A fork truck lifts a robot with its plinth, 1,460 kg in all, by two of these, one on each side of the robot's iron base, so 600 are needed a year. Each guides one tine, 140 x 60 mm, whose centre runs 92 mm out from a vertical pad on the base. The pad has four M16 threads, 110 mm apart along the tine and 64 mm apart in height. The turning part of the robot passes 68 mm above the middle of those threads, and nothing may stand out more than 235 mm from the pad.

What is wanted is a closed sleeve that can be bolted through one of its own walls. Standard rectangular tube, 180 x 120 x 6 mm in S235, does that without a weld. It is sawn to 512 mm.

Its opening of 168 x 108 mm leaves the tine at least 12 mm to each wall. But the tine's near side runs 22 mm from the pad, and the heads of ordinary M16 cap screws, 16 mm high on the 6 mm wall, reach just as far: the tine would scrape them. So the pocket must be bolted on with low-head screws (DIN 7984), whose heads are 9 mm high, which leaves 7 mm; the model doesn't have these screws yet, only their holes. At 120 mm high it stays 8 mm under the turning part.

Four 17.5 mm holes in the inner wall take the M16 screws. Opposite each, the outer wall has a 32 mm hole, through which the 24 mm screw head and its key pass.

One pocket lifts 7.2 kN at a lever of 92 mm, or 0.66 kN m. This pulls the two lower screws with about 4 kN each, which is little for an M16, even with a low head. The ends are drawn square. Once they are sawn, their edges must be chamfered by 0.3 mm, because hands and tines meet them.

The part in build123d (millimetres):

```python
"""Fork pocket. Rectangular tube 180 x 120 x 6 along x; its face y = 0 lies on the base."""

import math
from collections import namedtuple
from build123d import *

PITCH = {3: 0.5, 4: 0.7, 5: 0.8, 6: 1.0, 8: 1.25, 10: 1.5, 12: 1.75, 16: 2.0, 20: 2.5}
CLEAR = {3: 3.4, 4: 4.5, 5: 5.5, 6: 6.6, 8: 9, 10: 11, 12: 13.5, 16: 17.5, 20: 22}
POCKET_LENGTH, POCKET_WIDTH, POCKET_HEIGHT, POCKET_WALL = 512, 180, 120, 6
POCKET_SCREWS = (110, 64)
Holes = namedtuple("Holes", "name face points d depth kind run", defaults=("through", 0))  # run: how deep a tapped hole's core runs on as a passage


def facing(way, x=0, y=0, z=0, spin=0):
    """The plane at (x, y, z) that looks along "+X" ... "-Z", turned by spin about its normal."""
    normal = Vector(*(int(way[0] + "1") * (axis == way[1]) for axis in "XYZ"))
    along = Vector(0, 1, 0) if way[1] == "X" else Vector(1, 0, 0)
    return Plane((x, y, z), along.rotate(Axis((0, 0, 0), normal), spin), normal)


def moved(plane, x=0, y=0, z=0, spin=0):
    return Plane(plane.location * Pos(x, y, z) * Rot(0, 0, spin))


def corners(length, width, x=0, y=0):
    return [(x + a * length / 2, y + b * width / 2) for a, b in ((1, 1), (-1, 1), (-1, -1), (1, -1))]


def rounded(points):
    """A polygon; a third number on a corner is its radius."""
    edges, turns = [], []
    for before, here, after in zip(points[-1:] + points, points, points[1:] + points[:1]):
        corner = Vector(*here[:2])
        come, go = (corner - Vector(*before[:2])).normalized(), (Vector(*after[:2]) - corner).normalized()
        back = here[2] * math.tan(math.radians(come.get_angle(go)) / 2) if len(here) > 2 else 0
        turns.append((corner - come * back, come, corner + go * back))
    for (start, come, end), (onward, _, _) in zip(turns, turns[1:] + turns[:1]):
        if (end - start).length > 1e-6:
            edges.append(Edge.make_tangent_arc(start, come, end))
        if (onward - end).length > 1e-6:
            edges.append(Edge.make_line(end, onward))
    return upward(Face(Wire(edges)))


def upward(face):
    return face if face.normal_at().Z > 0 else -face


def turned(profile, at=Plane.XY):
    """The points (radius, height), revolved about the plane's normal."""
    return Solid.revolve(at.location * (Plane.XZ * rounded(profile)), 360, Axis(at.origin, at.z_dir))


def spots(holes):
    return [moved(holes.face, x, y) for x, y in holes.points]


def drill_depth(holes):
    return holes.run or holes.depth + {"tap": 3 * PITCH.get(holes.d, 0), "ream": 2}.get(holes.kind, 0)


def reaming_stock(d):
    return 0.2 if d <= 13 else 0.5


def cut_holes(groups):
    """Kinds: through, counterbore; tap, ream and ream in jig, which are blind; tap through and ream through."""
    for holes in groups:
        radius, over = holes.d / 2, 0 if holes.kind == "counterbore" else 0.5
        profile = [(0, over), (radius, over), (radius, -holes.depth), (0, -holes.depth)]
        if holes.kind in ("tap", "ream"):
            core = radius - (PITCH[holes.d] if holes.kind == "tap" else reaming_stock(holes.d)) / 2
            profile[3:] = [(core, -holes.depth), (core, -drill_depth(holes)), (0, -drill_depth(holes) - core * (0.6 if holes.run else 0.36))]
        add([turned(profile, at) for at in spots(holes)], mode=Mode.SUBTRACT)


# The screws must have low heads, DIN 7984: the tine runs 16 from the wall that they clamp, and would scrape ordinary ones.
POCKET_ACCESS = 32
POCKET_HOLES = [Holes("screws", facing("+Y"), corners(*POCKET_SCREWS), CLEAR[16], POCKET_WALL + 1),
                Holes("ways for the key", facing("-Y", y=-POCKET_WIDTH), corners(*POCKET_SCREWS), POCKET_ACCESS, POCKET_WALL + 1)]

section = facing("+X", -POCKET_LENGTH / 2, -POCKET_WIDTH / 2)
with BuildPart() as pocket:
    with BuildSketch(section):
        RectangleRounded(POCKET_WIDTH, POCKET_HEIGHT, 2 * POCKET_WALL)
        RectangleRounded(POCKET_WIDTH - 2 * POCKET_WALL, POCKET_HEIGHT - 2 * POCKET_WALL, POCKET_WALL, mode=Mode.SUBTRACT)
    extrude(amount=POCKET_LENGTH)
    cut_holes(POCKET_HOLES)

result = pocket.part
```
